Inside a rotating camera head, this piece carries the rear bearing of the hollow spindle and the motor that turns it. All depths run rearward from its joint with the front bearing plate, which offers a 76 mm register 2 mm deep and three M3 threads on a 69 mm circle. A 6901 bearing (24 x 6 mm) sits at 16.5 to 22.5 mm and carries about 40 N. A 16 mm gearmotor with a 6 mm pilot and two M2 threads 12 mm apart stands 21.6 mm off the axis, its face at 7.5 mm. Gears 34 and 12 mm across turn at 0.5 to 4 mm, and behind them disc springs of 23.7 mm reach to 10 mm. A circuit board hangs behind on three M3 posts on a 52 mm circle, and a sensor's lead passes through 24 mm off the axis, 30 degrees clockwise, seen from the front, from one of the plate's threads. The space is dry, 84 mm wide; 200 a year.

The bearing must line up with its partner in the front plate, so its seat is bored while soft jaws hold the 75.92 mm register. That makes it a turned piece, in 6061.

The front is hollowed 62 mm wide and 4.5 mm deep for the gears. Behind it a 25 mm bore clears the springs, and a 20 mm bore leaves a shoulder in front of the bearing's outer ring. A 30 mm hub carries the seat behind the flange. The motor stands in a 16.4 mm pocket from the rear, against a 3 mm web with a 6 mm hole for its pilot, which sets the gears' centre distance. Its M2 heads are sunk 1.8 mm, below the turning gear. The pocket cuts into the hub and leaves 1.4 mm beside the bearing seat, which I accept at 40 N. The 8 mm floor gives the posts their threads, and an 8 mm hole passes the sensor's lead.

The model, in FreeCAD:

```python
"""Motor cup. z runs forward along the spindle's axis; the joint with the front plate is at z = 86.5, and a depth of d lies at z = 86.5 - d."""

import math
import FreeCAD as App
import Part
from FreeCAD import Vector

SLIP = 0.04  # off the radius of the register
RACE_FIT = 0.012  # the interference of a race that is pressed
LINING_T, PRESSURE_PLATE_T, CLUTCH_SHIM = 1, 1.5, 0.5  # thicknesses: friction lining and pressure plate between gear and disc springs, and the shim behind the springs
CLEARANCE = {2: 2.2, 3: 3.4}
COUNTERBORE = {2: 4.2}
BEARINGS = {"6901": (12, 24, 6)}
CUP_D, CUP_HUB, CUP_REAR, CUP_FLOOR, CUP_END, CUP_PCD = 76, 30, 74, 82, 86.5, 69
REAR_BEARING = 64
SPINDLE_PLAY = 0.05
ROLL_M = 0.6
ROLL_TEETH = (18, 54)
ROLL_FACE = 79
CLUTCH_FACE = 82.5
ROLL_SPRING, ROLL_SPRING_H, ROLL_PACK, ROLL_SPRING_ROOM = (14.3, 23.7, 0.4, 0.9), 0.63, 3, 25  # bore, outside, thickness, free height; fitted height
HOME_AT = (24, 0)
STANDOFF_PCD = 52
Z = Vector(0, 0, 1)
ROLL_CENTRES = ROLL_M * sum(ROLL_TEETH) / 2


def polar(r, *angles):
    return [(r * math.cos(math.radians(a)), r * math.sin(math.radians(a))) for a in angles]


def ring(pcd, count, start=0):
    return polar(pcd / 2, *(start + 360 * k / count for k in range(count)))


def spin(profile):
    """Revolves a profile (radius, z) about Z."""
    points = [Vector(r, 0, z) for r, z in profile]
    return Part.Face(Part.makePolygon(points + points[:1])).revolve(Vector(0, 0, 0), Z, 360)


def drilled(at, way, d, depth, mouth=0):
    """The tools for a round hole, with a 45 degree lead-in if it has a mouth."""
    tools = [Part.makeCylinder(d / 2, depth, Vector(*at), way)]
    if mouth:
        tools.append(Part.makeCone(mouth / 2, d / 2, (mouth - d) / 2, Vector(*at), way))
    return tools


def clear(at, way, m, depth, sink=0):
    """A clearance hole, counterbored sink deep."""
    tools = drilled(at, way, CLEARANCE[m], depth)
    if sink:
        tools += drilled(at, way, COUNTERBORE[m], sink)
    return tools


def seat(at, way, d, depth, lead=0.3):
    """An H7 bore with a lead-in."""
    return drilled(at, way, d, depth, d + 2 * lead)


REAR_SEAT_R = (BEARINGS["6901"][1] - RACE_FIT) / 2
REAR_SHOULDER = REAR_BEARING + BEARINGS["6901"][2]
CUP_SCREWS, STANDOFFS = ring(CUP_PCD, 3, 30), ring(STANDOFF_PCD, 3, 90)
CUP_BORE, ROLL_PACK_H = 20, ROLL_SPRING_H + (ROLL_PACK - 1) * ROLL_SPRING[2]
ROLL_PLATE_Z = CLUTCH_FACE - LINING_T - PRESSURE_PLATE_T
CLUTCH_STEP = ROLL_PLATE_Z - 2 * ROLL_PACK_H - CLUTCH_SHIM
CUP_R = CUP_D / 2 - SLIP
MOTOR_CUP = [
    (REAR_SEAT_R, REAR_BEARING + 0.3), (REAR_SEAT_R + 0.3, REAR_BEARING),
    (CUP_HUB / 2 - 0.5, REAR_BEARING), (CUP_HUB / 2, REAR_BEARING + 0.5),
    (CUP_HUB / 2, CUP_REAR),
    (CUP_R - 0.5, CUP_REAR), (CUP_R, CUP_REAR + 0.5),
    (CUP_R, CUP_END - 0.4), (CUP_R - 0.4, CUP_END),
    (31, CUP_END), (31, CUP_FLOOR),
    (ROLL_SPRING_ROOM / 2, CUP_FLOOR), (ROLL_SPRING_ROOM / 2, CLUTCH_STEP - 0.5),
    (CUP_BORE / 2, CLUTCH_STEP - 0.5), (CUP_BORE / 2, REAR_SHOULDER + SPINDLE_PLAY),
    (REAR_SEAT_R, REAR_SHOULDER + SPINDLE_PLAY),
]

holes = []
for x, y in CUP_SCREWS:
    holes += clear((x, y, CUP_REAR), Z, 3, CUP_END - CUP_REAR)
for x in (-6, 6):
    holes += clear((x, -ROLL_CENTRES, CUP_FLOOR), -Z, 2, CUP_FLOOR - ROLL_FACE, 1.8)
holes += drilled((0, -ROLL_CENTRES, REAR_BEARING), Z, 16.4, ROLL_FACE - REAR_BEARING)
holes += seat((0, -ROLL_CENTRES, CUP_FLOOR), -Z, 6, CUP_FLOOR - ROLL_FACE)
for x, y in STANDOFFS:
    holes += drilled((x, y, CUP_REAR), Z, 3, CUP_FLOOR - CUP_REAR)
holes += drilled((*HOME_AT, CUP_REAR), Z, 8, CUP_FLOOR - CUP_REAR, mouth=9)

piece = spin(MOTOR_CUP)
for hole in holes:
    piece = piece.cut(hole)

result = piece
Part.show(result)
```
